Film enters a band sealer from the right, between an upper and a lower guard. This piece closes the upper guard's right end and keeps fingers from the bands. These come in round two wheels, 14 mm behind the guard's front. They start to close on each other 6.5 mm inside the guard's edge, and are 1.1 mm apart at 31 mm.

Datums: the guard's end edge (x, outward), the housing's face (y, forward) and the film's plane (z, up).
- The guard's outside is at y = 55 and z = 72, with a 30 mm shoulder radius. Its lower edge rises toward the end at 8° and is at z = 7.9 there.
- The lower guard's end piece mirrors that slope below the film, from z = -7.9 outward.
- Two M4 x 10 screws come from inside through 1.2 mm sheet, at y = 44, z = 18 and 33.
- A 6 x 3 mm magnet must face a switch in the housing at x = 10, z = 45.

Behind a lead-in of at most 12 mm at the front, the opening at the guard's edge must stay under 10 mm. The piece swings up with the guard, must not scratch film, and is wiped daily. 800 a year.

Black acetal is smooth on film, needs no paint and takes threads, so I mill the piece from 20 mm plate. A moulding this thick would sink.

The outline follows the guard but stands 0.5 mm proud, which hides the sheet's edge. It stops 1 mm short of the housing's face, so it swings freely.

The underside is 3 mm above the film for the first 2 mm from the guard, then ramps up to 10.7 mm at the outer end, so the bag's neck finds its way in. With a lower piece that mirrors it, the opening at the guard's edge is 6 mm from front to rear. ISO 13857 asks for 10 mm behind such a slot. The wheels are 14 mm behind the guard's front, and a 6 mm finger is gripped 20 mm inside its edge.

Just under 10 mm wouldn't keep fingers out. With this piece at 1.5 mm and the lower one at 7.9 mm, the opening would be 9.4 mm: the bands grip a finger that thick 17 mm inside, where 80 mm is asked for. A lead-in that continued the guard's 8° slope at the front would be worse, 15.9 mm high at the guard's edge.

The neighbours must match. I ask the designers of both guards to run the edges straight over their whole length at 3 mm from the film, without the 8° slope, and the designer of the lower end piece to mirror this underside. The four pieces go together, and this one mustn't be made until the other three are agreed: against a lower piece at 7.9 mm, it would leave 10.9 mm, over the 10 mm allowed.

The M4 holes are 13 mm deep and give the screws 8.8 mm of thread. The magnet is pressed into a 5.8 mm seat, 3 mm deep, flush with the rear face.

The model, in CadQuery:

```python
"""Upper right end. x and z are the brief's, but y is negative toward the front."""

import cadquery as cq

GUARD_X = (-386, 250)
GUARD_D = 55
GUARD_H = 72
GUARD_R = 30
CAP_W = 20
THROAT_Z, THROAT_L = 3, 2  # level with the guard's edge once that runs straight; with a lower piece that mirrors it, a 6 mm slot keeps fingers from the bands
THROAT_RAMP = [(THROAT_L, THROAT_Z), (CAP_W, 10.7)]  # leads the bag's neck in
CAP_SCREW_Y, CAP_SCREW_Z, MAGNET_SEAT = -44, (18, 33), 5.8
GUARD_SWITCHES = [(GUARD_X[1] + CAP_W / 2, 45), (GUARD_X[0] - CAP_W / 2, -33)]  # behind the upper right and the lower left end


def front(y):
    """Sketches in x and z, seen by the operator."""
    return cq.Workplane("XZ", origin=(0, y, 0))


y, z = -GUARD_D - 0.5, GUARD_H + 0.5

part = (
    cq.Workplane("XY", origin=(0, y, THROAT_Z))
    .box(CAP_W, -1 - y, z - THROAT_Z, centered=False)
    .edges("|X")
    .edges("<Y and >Z")
    .fillet(GUARD_R + 0.5)
)

screws = cq.Workplane("YZ").pushPoints([(CAP_SCREW_Y, h) for h in CAP_SCREW_Z]).circle(4 / 2).extrude(13)
ramp = front(y).polyline([*THROAT_RAMP, (CAP_W, THROAT_Z)]).close().extrude(y)
magnet = front(-1).center(CAP_W / 2, GUARD_SWITCHES[0][1]).circle(MAGNET_SEAT / 2).extrude(3)  # for the interlock's magnet

result = part.cut(screws).cut(ramp).cut(magnet)
```
